A camera and four lamps look out through the nose of an underwater drone. This part keeps the sea out and lets them see. Datum: centre of its seat, z forward, x across, y up, mm.

- Seat: flat metal face, 111 x 64, with M3 threads at (±51.5, ±10) and (±45, ±27.5). A rim of 81.5 x 44.5, corners R8.65, stands 3 high on it.
- Clamping frame: 111 x 64, opening 88.8 x 52.9 with R12.7 corners, pressed on from the front.
- Seal: O-ring of 2 mm cord, 78 bore.
- Lens: in a Ø25 hood, front at z 28 on the axis, 120° view in air; it needs flat, parallel faces before it.
- Lamps: up to z 22.3 at (±32.5, ±10), Ø14.6.
- A glued black ring, Ø25.3, frames the lens outside.
- Hull nose around it: R39.5 in side view, R430 seen from above, foremost at z 36. Don't stand out beyond it.
- Pressure: 1.2 MPa, proof 1.8 MPa. Knocks from rock.
- 3,000 a year.

Clear, tough and curved at 3,000 a year points to polycarbonate from a polished mould; acrylic would crack sooner on rock.

The front is an arch, R37.5 in side view and 4.2 mm thick, because a curved wall carries pressure better than a flat one. Only the lens gets a flat port, 4.3 mm thick, from z 29.3 to 33.6. As a freely held disc of 14.75 mm radius it sees 1.26 x 1.2 x 14.75² / 4.3² = 18 MPa. The 1.3 mm before the lens leaves room for it to bend inward. Outside, the port's Ø25.5 recess centres the black ring.

The side walls would fold inward at their foot. Their mouth, 81.8 x 44.8 mm, therefore fits round the seat's rim with 0.15 mm of play, and the rim props them.

A 4 mm flange takes the frame and eight loose screw holes. Its groove, 2.7 x 1.5 mm, squeezes the cord 25%, and the sea's 5.4 kN presses the flange home.

Polycarbonate cracks from sharp inside corners. There is therefore R0.3 at the flange's root, where the frame leaves 0.4 mm, in the groove and at the foot of the port's outer recess. In case the frame sits off centre, its designer is asked for a 0.3 mm bevel round the back of its opening. A 0.1 mm bed of glue lifts the black ring clear of the recess's radius, which is 0.06 mm high at the ring's edge.

The port's inner step fades out above and below the lens, where a fillet would have no wall left to run on. Its flank therefore rises at only 20° from the port's face and meets the arch at 139° or more; at 65° that corner would close to 96°. The mould core's edge there is polished to R1, which fills in less than 0.1 mm and isn't drawn.

The model, in build123d:

```python
"""Window."""

from build123d import *

PLAN_R = 430  # bow of the hull's nose, seen from above
NOSE_Y = 170
PANE_W, PANE_H, PANE_R = 88, 52, 12
GROOVE_W = 2.7
GROOVE_DEEP = 1.5
BULKHEAD_W = 111
BULKHEAD_H = 64
BULKHEAD_R = 6
SEAT_Y = 134
BAY_W = 81.8
BAY_H = 44.8
BAY_R = 8.8
WINDOW_SCREWS = [(i * x, j * z) for x, z in ((51.5, 10), (45, 27.5)) for i in (-1, 1) for j in (-1, 1)]
WINDOW_R = 37.5
WINDOW_T = 4.2
WINDOW_FLANGE = 4
PORT_D, PORT_OUT, PORT_IN = 25.5, 33.6, 29.3  # flat port before the lens
WINDOW_SEAL = (88.4, 52, 12.2)
ROOT_R = 0.3  # inside corners, from which polycarbonate would crack if they were sharp
BASE = (Align.CENTER, Align.CENTER, Align.MIN)
FRONT = Plane((0, 0, 0), x_dir=(-1, 0, 0), z_dir=(0, 1, 0))
CUT, KEEP = Mode.SUBTRACT, Mode.INTERSECT


def rounds(spots, z0, z1, d0, d1=None, plane=Plane.XY, mode=Mode.ADD):
    """Round posts or holes in the piece being built: d0 across at level z0, d1 at z1."""
    (low, d_low), (high, d_high) = sorted(((z0, d0), (z1, d0 if d1 is None else d1)))
    with Locations(*[plane.location * Pos(u, v, low) for u, v in spots]):
        if d_low == d_high:
            Cylinder(d_low / 2, high - low, align=BASE, mode=mode)
        else:
            Cone(d_low / 2, d_high / 2, high - low, align=BASE, mode=mode)


def oblong(width, height, radius, at=(0, 0), turn=0):
    with BuildSketch() as sketch:
        with Locations(at):
            RectangleRounded(width, height, radius, rotation=turn)
    return sketch.sketch


def drafted(sketch, z0, z1, angle=0, plane=Plane.XY):
    """A sketch drawn from level z0 to z1, narrowing by the draft angle."""
    with BuildPart() as prism:
        extrude(sketch, abs(z1 - z0), dir=(0, 0, 1))
        if angle:
            draft(prism.faces().sort_by(Axis.Z)[1:-1], Plane.XY, angle)
        if z1 < z0:
            mirror(about=Plane.XY, mode=Mode.REPLACE)
    return plane.location * Pos(0, 0, z0) * prism.part


def bay_plan(grow):
    return oblong(BAY_W + 2 * grow, BAY_H + 2 * grow, BAY_R + grow)


def nose_surface(inset):
    """All that lies behind the window's outer face, or so far behind it."""
    radius, centre = WINDOW_R - inset, PLAN_R - WINDOW_R
    with BuildPart() as sector:
        with BuildSketch(Plane.XZ):
            with BuildLine():
                Polyline((centre, radius), (centre - 30, radius), (centre - 30, -radius), (centre, -radius))
                ThreePointArc((centre, -radius), (centre + radius, 0), (centre, radius))
            make_face()
        revolve(axis=Axis.Z, revolution_arc=20)
    return FRONT.offset(SEAT_Y).location.inverse() * Pos(0, NOSE_Y - PLAN_R, 0) * Rot(0, 0, 80) * sector.part


def window_room(inset=WINDOW_T):
    with BuildPart() as room:
        add(drafted(bay_plan(0), 0, 40, 0.8))
        add(nose_surface(inset), mode=KEEP)
        fillet(room.faces().sort_by(Axis.Z)[-1].edges(), 2)
        add(drafted(bay_plan(0.3), 0, 0.8, 25))
        rounds([(0, 0)], PORT_IN, 40, PORT_D + 4, PORT_D + 62, mode=CUT)  # a flank of 20 degrees; the core's edge at its root is polished to R1
    return room.part


width, height, radius = WINDOW_SEAL
with BuildPart() as recess:
    rounds([(0, 0)], PORT_OUT, 40, PORT_D, PORT_D + 0.6)
    fillet(recess.faces().sort_by(Axis.Z)[0].edges(), ROOT_R)
with BuildPart() as groove:
    with BuildSketch():
        add(oblong(width + GROOVE_W, height + GROOVE_W, radius + GROOVE_W / 2))
        add(oblong(width - GROOVE_W, height - GROOVE_W, radius - GROOVE_W / 2), mode=CUT)
    extrude(amount=GROOVE_DEEP)
    fillet(groove.faces().sort_by(Axis.Z)[-1].edges(), ROOT_R)
with BuildPart() as window:
    add(drafted(oblong(PANE_W, PANE_H + 0.1, PANE_R + 0.3), WINDOW_FLANGE, 40, 1))
    add(nose_surface(0), mode=KEEP)
    add(drafted(oblong(BULKHEAD_W, BULKHEAD_H, BULKHEAD_R), 0, WINDOW_FLANGE, 1.5))
    flange_top = window.faces().filter_by_position(Axis.Z, WINDOW_FLANGE - 0.1, WINDOW_FLANGE + 0.1)[0]
    fillet(flange_top.inner_wires()[0].edges(), ROOT_R)
    add(window_room(), mode=CUT)
    add(recess.part, mode=CUT)
    add(groove.part, mode=CUT)
    rounds(WINDOW_SCREWS, 0, WINDOW_FLANGE, 3.8, 3.6, mode=CUT)

result = window.part
```
